Please design the piece that keeps a pair of thrust bearings in their housing, on the screw of a vertical slide. Datum is the screw's axis and the bearings' end face.

- Bearings: outer rings 47 mm, inner rings 33.5 mm across. The outer rings stand 0.2 mm proud of the housing.
- A 32 mm screw turns through the middle.
- The housing has four M5 threads, 54 mm apart across and 32 mm in height, centred on the axis.
- A carriage passes over: stay within 46 mm to each side, 28 mm above the axis and 10 mm ahead of the rings.

The forming force goes into the housing's shoulder, not here. The piece holds about 1 kN from the head's weight and starts. If the drive runs into its end stop, 26 kN may come once. Dry, greased surroundings; 20 a year.

The plate must press on the outer rings only and let everything that turns pass. A 40 mm bore clears the 33.5 mm inner rings and the 32 mm screw, and leaves a band 3.5 mm wide on the 47 mm rings.

It is a plain block of 42CrMo4, 72 x 67 x 9 mm, tempered to a yield of at least 1,000 MPa, milled and bored. It reaches 27 mm above the axis and 40 mm below it. That stays 1 mm inside the limits above and ahead, and 10 mm inside each side. The long side must point away from the carriage, which it would hit. Because the rings stand 0.2 mm proud, the screws clamp the rings and not the housing's face. The M5 screws are countersunk, so no head stands toward the carriage.

At 1 kN each screw takes 250 N. At 26 kN it takes 6.5 kN, or 6,500 / 14.2 = 458 MPa, which a class 10.9 screw bears. The plate itself is the weaker part. At 26 kN each half of the plate carries 13 kN, with the screws 27 mm from the middle and the rings' push 13.85 mm from it. That bends the two webs above and below the bore with 13,000 x 13.15 = 171,000 N mm. A C45 plate of 72 x 50 x 8 mm would have webs of only 5 mm. They would see 171,000 / 107 = 1,600 MPa, and C45 yields below 500 MPa, so that plate would fail in that one fault.

That is the ground for this plate's size and steel. Its webs are 7 and 20 mm, and 9 mm thick. The upper two screws can put half the bending on the 7 mm web alone, which makes 85,500 / 94.5 = 905 MPa there, below the yield of 1,000 MPa; the 20 mm web bears less. The strength of this plate in the fault is still to be tested.

The part in OpenSCAD (millimetres):

```openscad
// Bearing retainer. z = 0 bears on the outer rings, and x is the height above the screw's axis.

$fn = 96;

THRUST_HOLE = 40;
RETAINER_SIZE = [67, 72, 9];  // 42CrMo4 with a yield of at least 1,000 MPa, for 26 kN in a fault
RETAINER_TOP = 27;
RETAINER_BOLTS = [32, 54];
SCREW = 5;
SCREW_CLEARANCE = 5.5;
eps = 0.01;


module grid(dx, dy) {
    for (i = [-1, 1], j = [-1, 1])
        translate([i * dx / 2, j * dy / 2, 0])
            children();
}


// Goes down from z = 0, and through the face at -depth.
module drill(d, depth) {
    translate([0, 0, -depth - eps])
        cylinder(d = d, h = depth + 2 * eps);
}


// For a screw to ISO 10642.
module countersink(m, clearance, depth) {
    drill(clearance, depth);
    translate([0, 0, -0.62 * m])
        cylinder(r1 = m / 2, r2 = 1.12 * m + eps, h = 0.62 * m + eps);
}


difference() {
    translate([RETAINER_TOP - RETAINER_SIZE[0], -RETAINER_SIZE[1] / 2, 0])
        cube(RETAINER_SIZE);
    translate([0, 0, RETAINER_SIZE[2]]) {
        drill(THRUST_HOLE, RETAINER_SIZE[2]);
        grid(RETAINER_BOLTS[0], RETAINER_BOLTS[1])
            countersink(SCREW, SCREW_CLEARANCE, RETAINER_SIZE[2]);
    }
}
```
